Two of these hang an ROV's pressure hull under its float. Datum: the hull's axis, z up, and the middle of the band's place along it.

- Hull: anodised aluminium tube, 110 mm outside. On its lowest line is a blind seat, 4.2 mm across and 1.2 mm deep, which must fix the band's place and roll.
- Float: flat underside at z = 88 mm. Two M6 screws come down at 15 mm to either side and reach 16 mm below it.
- Under the hull, a gripper's tube leaves room only to 62 mm from the axis.
- Neighbours on the hull leave 20 mm forward and 12 mm aft.
- The band must slide on from the tube's end without scratching it, then hold fast.
- Load: 250 N along the hull when the tether is pulled and the frame is caught; about 100 N of weight.
- Sea water. 120 a year.

The band has to slide first and clamp later, so it is a split ring with a post on top. I mill it from 18 mm acetal plate. Acetal doesn't corrode against the tube or scratch its coat.

The bore is 110.15 mm. Closing that play uses up about 0.5 mm of the 4.4 mm slit, which runs up through the post. An M4 screw crosses the slit 63 mm above the axis and pinches it.

The ring's wall is 6 mm, so it ends 61 mm from the axis and clears the tube below. An M4 set screw through the lowest point enters the hull's seat. If friction fails, it presses on the wall with 250 / (4 x 4.8) = 13 MPa on average. But the hull pushes on its tip, 3 mm from the middle of the wall, so the wall's inner edge sees 13 x (1 + 6 x 3 / 4.8) = 62 MPa. Acetal yields at about 65 MPa: it bears a short pull, with little to spare, but not a lasting one.

The post is 48 mm wide and carries one M6 thread in each half, 18 mm deep. The threads end above the pinch screw. Fillets of 4.5 mm join post and ring.

CAD program (CadQuery, mm):

```python
"""Hull band. The origin is on the hull's axis, at the band's aft face: x to port, y up, z forward.
HULL_Z and FLOAT_Z are heights above the ground that the vehicle stands on."""

import cadquery as cq

PITCH = {2: 0.4, 3: 0.5, 4: 0.7, 5: 0.8, 6: 1, 8: 1.25, 10: 1.5}  # ISO coarse threads
CLEAR = {2: 2.2, 3: 3.4, 4: 4.5, 5: 5.5, 6: 6.6}  # clearance holes
PLAY = 0.15  # of a clamping ring on its tube, before it is pinched

HULL_Z = 124
HULL_D = 110
SLIT = 4.4
FLOAT_Z = (212, 276)
HANGER_X = 15
BAND_T, BAND_WALL, BAND_POST, BAND_TOP = 18, 6, 24, FLOAT_Z[0] - HULL_Z
BAND_PINCH = (0, 63, BAND_T / 2)


def tapped(at, m, deep, spare):
    """A blind tapped hole, down along -y from its mouth, with the drill's tip."""
    d = m - PITCH[m]
    depth = deep + spare
    return (
        cq.Workplane("XY", origin=at)
        .polyline([(0, 0), (m / 2, 0), (m / 2, -deep), (d / 2, -deep), (d / 2, -depth), (0, -depth - 0.3 * d)])
        .close()
        .revolve(360, (0, 0, 0), (0, 1, 0))
    )


post = cq.Workplane("XY").box(2 * BAND_POST, BAND_TOP, BAND_T, centered=(True, False, False))
slit = cq.Workplane("XY").box(SLIT, BAND_TOP, BAND_T, centered=(True, False, False))
bore = cq.Workplane("XY").circle((HULL_D + PLAY) / 2).extrude(BAND_T)

band = (
    cq.Workplane("XY")
    .circle(HULL_D / 2 + BAND_WALL)
    .extrude(BAND_T)
    .union(post)
    .edges(cq.selectors.BoxSelector((-BAND_POST - 1, HULL_D / 2, 1), (BAND_POST + 1, HULL_D / 2 + 3, BAND_T - 1)))
    .fillet(4.5)
    .cut(bore)
    .cut(slit)
)

# hanger screws
for s in (-1, 1):
    band = band.cut(tapped((s * HANGER_X, BAND_TOP, BAND_T / 2), 6, 18, 1.5))

# pinch screw: clearance to port of the slit, thread on the other side
band = band.cut(cq.Workplane("YZ", origin=BAND_PINCH).circle(CLEAR[4] / 2).extrude(BAND_POST))
band = band.cut(cq.Workplane("YZ", origin=BAND_PINCH).circle(4 / 2).extrude(-BAND_POST))

# thread through the bottom of the ring
band = band.cut(
    cq.Workplane("XZ", origin=(0, 0, BAND_T / 2)).circle(4 / 2).extrude(HULL_D / 2 + BAND_WALL + 1)
)

result = band
```
